Over the left wheel of a floor robot goes a hood that keeps dirt out of the machine and limits the swing of the wheel's arm. From the floor point midway between the wheels (mm outward, ahead, up), the tyre is 69 across and 16.5 wide at 107.5 outward, and the deck above is at 72.4 up. The wheel's arm swings about a pivot at 58 ahead, 20 up. The raised arm reaches 132 outward and must stop where its top, at 17.7 ahead, is 58.5 up, with 11 N at rest; dropped by 26 degrees, its striker, from 117 outward, must stop at 37.5 ahead. A 24.4 motor leaves the raised arm inward at 49 ahead, 46 up, and ends at 80 outward. A spring pulls forward with 10.5 N from (125.3, -24, 66.5), and a microswitch with two holes 6.5 apart sits at (113, 32.8, 63.2). It stands on a floor at 25 up, where 2.9 screws arrive from below at (92, 70), (92, 23.6) and (136.2, 53.3), and a boss under the floor has its pilot hole, open at the top, at (107.5, -44.5). Yearly need: 300,000.

One ABS moulding does the work of hood, stops, spring anchor and switch seat, so their positions don't depend on several parts.

The walls are 1.6 mm. The main roof is at 62.6 mm, and only over the tyre does a rounded crown rise, to 71.8 mm. That leaves 1.2 mm above the tyre and 0.6 mm under the deck.

A block under the roof stops the raised arm. For the drop, the striker runs in a slot in the roof and meets the slot's edge, so the second stop needs no extra piece.

The spring pulls 3.9 mm above the roof: 10.5 × 3.9 = 41 N·mm. On the 2.6 × 2.2 mm post alone that would be about 20 MPa, held for years, and ABS would creep. A rib behind the post, almost as high as the spring's line, carries it.

The inner wall is open where the motor passes. Everything draws upward or downward, so the mould needs no slides.

Beside the motor and in the roof's slot, about 15 cm² would stay open to the machine. So one wall runs round the motor, as a pocket with its inside at 78.5 mm outward, and on round the roof as a rim. It ends at 71.7 mm, 0.7 mm under the deck, which closes the pocket too. A roof of its own would trap the mould over the screw boss at (92, 23.6), which stands partly in the pocket. The pocket's wall is 2.3 mm thick at the foot and 1.3 mm at the top, because both its faces draw upward.

The wall is notched for the leads only. The motor's lead swings with the arm, so its notch is 14.6 mm wide, with a sill outside it that shuts the lower half. The notches leave about 2.6 cm², of which 1.7 cm² lie behind the motor's end. Hair and small grit can still pass there, and fine dust through the slit under the deck too.

The model, in CadQuery:

```python
"""Wheel carrier left. From the brief's floor point, x runs outward, y backward and z up."""

import math
import cadquery as cq

FLOOR = 25
DECK_UNDER = 72.4
WALL, LEAN = 2, 0.6  # thickness of the screw ear, and draft in degrees
PILOT, CLEAR, BOSS = 2.3, 3.2, 6.2  # for 2.9 thread-forming screws
SMALL_PILOT = 1.75
SMALL_BOSS = 4.6
SIDES = (1, -1)
TYRE_R = 34.5
AXLE = (0, TYRE_R)
ARM_IN = 117
CASE_WALL = 1.8
WHEEL_MOTOR = (-49, 46)
ANCHOR = (24, 66.5)
SPRING_X = 125.3
STRIKE_Y = -37.5
WHEEL_MOTOR_D = 24.4
PANEL_SCREWS = [(92, -70), (92, -23.6), (136.2, -53.3)]
BAY = (97.5, 133.2, -63.5, 38)  # inside of a wheel carrier
CARRIER_EAR, CARRIER_ROOF, CROWN_Y = (107.5, 44.5), 62.6, -26.5
SWITCH_AT = (113, STRIKE_Y + 4.7)
SWITCH_Z = 63.2
SWITCH_PITCH = 6.5
PINION = (0.5, 12)
FIRST, SECOND, FINAL = ((0.5, 50), (0.6, 12)), ((0.6, 48), (0.7, 12)), (0.7, 42)  # wheels, 58.3 to 1
SHIFT = 0.3
SPREAD = 0.1


def polar(r, angle, at=(0, 0)):
    return at[0] + r * math.cos(math.radians(angle)), at[1] + r * math.sin(math.radians(angle))


def bearing_of(a, b):
    return math.degrees(math.atan2(b[1] - a[1], b[0] - a[0]))


def meeting(a, ra, b, rb, side):
    """The point ra from a and rb from b, on the left (1) or right (-1) of the line from a to b."""
    d = math.dist(a, b)
    return polar(ra, bearing_of(a, b) + side * math.degrees(math.acos((ra * ra + d * d - rb * rb) / (2 * ra * d))), a)


def rect(x0, x1, y0, y1, r=0):
    return [(x0, y0, r), (x1, y0, r), (x1, y1, r), (x0, y1, r)]


def around(at, w, h, r=0):
    return rect(at[0] - w / 2, at[0] + w / 2, at[1] - h / 2, at[1] + h / 2, r)


def outline(points, z, grow=0, on="XY"):
    """A closed sketch through corners (x, y) or (x, y, radius), moved outward by grow."""
    corners = [cq.Vector(p[0], p[1]) for p in points]
    way = math.copysign(1, sum(a.cross(b).z for a, b in zip(corners, corners[1:] + corners[:1])))
    sketch = cq.Workplane(on).workplane(offset=z)
    for k, b in enumerate(corners):
        u, v = (b - corners[k - 1]).normalized(), (corners[(k + 1) % len(corners)] - b).normalized()
        tip = b + cq.Vector(u.y + v.y, -u.x - v.x) * (way * grow / (1 + u.dot(v)))
        r = 0
        if len(points[k]) > 2 and points[k][2]:
            r = max(points[k][2] + math.copysign(1, way * u.cross(v).z) * grow, 0.1)
        half = math.acos(max(-1, min(1, u.dot(v)))) / 2
        start, end = tip - u * (r * math.tan(half)), tip + v * (r * math.tan(half))
        sketch = sketch.lineTo(start.x, start.y) if k else sketch.moveTo(start.x, start.y)
        if r:
            middle = tip + (v - u).normalized() * (r * (1 / math.cos(half) - 1))
            sketch = sketch.threePointArc((middle.x, middle.y), (end.x, end.y))
    return sketch.close()


def prism(points, z0, z1, lean=LEAN, grow=0):
    """The sketch extruded from z0 to z1, narrowing by its draft; a negative lean widens it."""
    first = outline(points, z0, grow).val()
    last = outline(points, z1, grow - abs(z1 - z0) * math.tan(math.radians(lean))).val()
    return cq.Workplane(obj=cq.Solid.makeLoft([first, last], True))


def slab(points, z0, z1, grow=0, on="XY"):
    return outline(points, z0, grow, on).extrude(z1 - z0)


def cone(at, d, z0, z1, lean=LEAN):
    """A round boss or bore, d across at z0."""
    h = abs(z1 - z0)
    end_r = d / 2 - h * math.tan(math.radians(lean))
    way = math.copysign(1, z1 - z0)
    return cq.Workplane(obj=cq.Solid.makeCone(d / 2, end_r, h, cq.Vector(*at, z0), cq.Vector(0, 0, way)))


def rod(at, d, z0, z1):
    return cq.Workplane("XY", origin=(*at, min(z0, z1))).circle(d / 2).extrude(abs(z1 - z0))


def bore(at, d, mouth, end, lead=0.3):
    """A screw's pilot hole with a lead-in chamfer at its mouth."""
    neck = mouth + math.copysign(lead, end - mouth)
    return rod(at, d, neck, end).union(cone(at, d + 2 * lead, mouth, neck, 45))


def shift_of(gear):
    return SHIFT if gear[1] < 17 else -SHIFT


def tip_r(gear):
    return gear[0] * (gear[1] / 2 + 1 + shift_of(gear))


def centres(a, b):
    return a[0] * ((a[1] + b[1]) / 2 + shift_of(a) + shift_of(b)) + SPREAD


FIRST_AT = polar(centres(PINION, FIRST[0]), -30, WHEEL_MOTOR)
SECOND_AT = meeting(FIRST_AT, centres(FIRST[1], SECOND[0]), AXLE, centres(SECOND[1], FINAL), 1)
SECOND_ROOM = tip_r(SECOND[0]) + 0.5


def make_wheel_carrier_left():
    """The hood over wheel and arm, with the arm's two stops, the spring's anchor and the seat of the drop switch"""
    x0, x1, y0, y1 = BAY
    stop = SECOND_AT[1] + SECOND_ROOM + CASE_WALL - 0.06
    switch = [(SWITCH_AT[0] + k * SWITCH_PITCH / 2, SWITCH_AT[1]) for k in SIDES]
    bay = rect(x0, x1, y0, y1, 0.6)
    arm_bay = rect(x0, ARM_IN, CROWN_Y, y1, 0.6)
    slot = [
        (ARM_IN - 0.7, y0 + 0.6),
        (SPRING_X + 3.8, y0 + 0.6),
        (SPRING_X + 3.8, ANCHOR[0] - 4.5, 1),
        (SPRING_X - 3.3, ANCHOR[0] - 4.5, 1),
        (SPRING_X - 3.3, STRIKE_Y - 0.05),
        (ARM_IN - 0.7, STRIKE_Y - 0.05),
    ]
    fence = [(77.7, y0), (x1, y0, 0.6), (x1, y1, 0.6), (x0, y1, 0.6), (x0, -24.4), (77.7, -24.4)]
    top = DECK_UNDER - 0.7
    ear = [
        (CARRIER_EAR[0] - 4.5, y1),
        (CARRIER_EAR[0] + 4.5, y1),
        (CARRIER_EAR[0] + 4.5, CARRIER_EAR[1] + 4.5, 4),
        (CARRIER_EAR[0] - 4.5, CARRIER_EAR[1] + 4.5, 4),
    ]

    def crown(w):
        profile = [
            (CROWN_Y - 3, 0),
            (y1 + 5, 0),
            (y1 + 5, DECK_UNDER - 2.2, 25),
            (CROWN_Y - 3, DECK_UNDER - 2.2, 12),
        ]
        return slab(profile, 90, 140, w, "YZ")

    # the wall that keeps dirt in, round motor and roof, and the sill under the motor's lead
    carrier = (
        prism(fence, FLOOR, top, grow=1.5)
        .cut(prism(fence, FLOOR, top, -LEAN, -0.8), clean=False)
        .union(prism(rect(74.4, 77, -53, -35), FLOOR, 37), clean=False)
    )

    # hood, crown, screw bosses, ear and the spring's anchor
    for solid in (
        prism(bay, FLOOR, CARRIER_ROOF, grow=1.6),
        prism(arm_bay, FLOOR, DECK_UNDER, grow=1.6).intersect(crown(1.6), clean=False),
        *(cone(p, BOSS, FLOOR, FLOOR + 7.5) for p in PANEL_SCREWS),
        slab(ear, FLOOR, FLOOR + WALL),
        prism(rect(PANEL_SCREWS[0][0], x0 + 3, PANEL_SCREWS[0][1] - 0.2, y0 - 0.5), FLOOR, FLOOR + 3),
        prism(rect(PANEL_SCREWS[1][0], x0, PANEL_SCREWS[1][1] - 1, PANEL_SCREWS[1][1] + 2), FLOOR, FLOOR + 7.5),
        prism(around((SPRING_X, ANCHOR[0] + 1.2), 2.6, 2.2), CARRIER_ROOF, ANCHOR[1] + 4),
        prism(rect(SPRING_X - 1, SPRING_X + 1, ANCHOR[0] + 1, y1), CARRIER_ROOF, ANCHOR[1] - 0.4),
    ):
        carrier = carrier.union(solid, clean=False)

    # room for wheel, arm and motor
    for solid in (
        prism(bay, FLOOR, CARRIER_ROOF - 1.6),
        prism(arm_bay, FLOOR, DECK_UNDER).intersect(crown(0), clean=False),
        prism(rect(x0 - 2.4, x0 + 2, y0 + 1, -25.3), FLOOR, WHEEL_MOTOR[1] + WHEEL_MOTOR_D / 2 + 1.2),
    ):
        carrier = carrier.cut(solid, clean=False)

    # the arm's stop and the seat of the drop switch
    for solid in (
        slab(rect(ARM_IN + 1.6, SPRING_X - 4, SECOND_AT[0] - 3, SECOND_AT[0] + 3), stop, CARRIER_ROOF),
        *(cone(p, SMALL_BOSS, CARRIER_ROOF - 1, z, 1) for p in switch for z in (SWITCH_Z, SWITCH_Z - 6.8)),
    ):
        carrier = carrier.union(solid, clean=False)

    for solid in (
        slab(slot, CARRIER_ROOF - 1.6, CARRIER_ROOF),
        rod(CARRIER_EAR, CLEAR, FLOOR, FLOOR + WALL),
        *(bore(p, PILOT, FLOOR, FLOOR + 7.5) for p in PANEL_SCREWS),
        *(bore(p, SMALL_PILOT, SWITCH_Z, SWITCH_Z - 6.8) for p in switch),
        # notches for the leads of the motor, the drop switch and the sensor beside the wheel
        prism(rect(76, 79.4, -51.3, -36.7), FLOOR, 48.5),
        prism(rect(83.7, 87.1, y0 - 3, y0 + 2), 60.5, DECK_UNDER, -LEAN),
        prism(rect(126.5, 137, y0 - 3, -56.5), 66.2, DECK_UNDER, -LEAN),
    ):
        carrier = carrier.cut(solid, clean=False)
    return carrier


result = make_wheel_carrier_left()
```
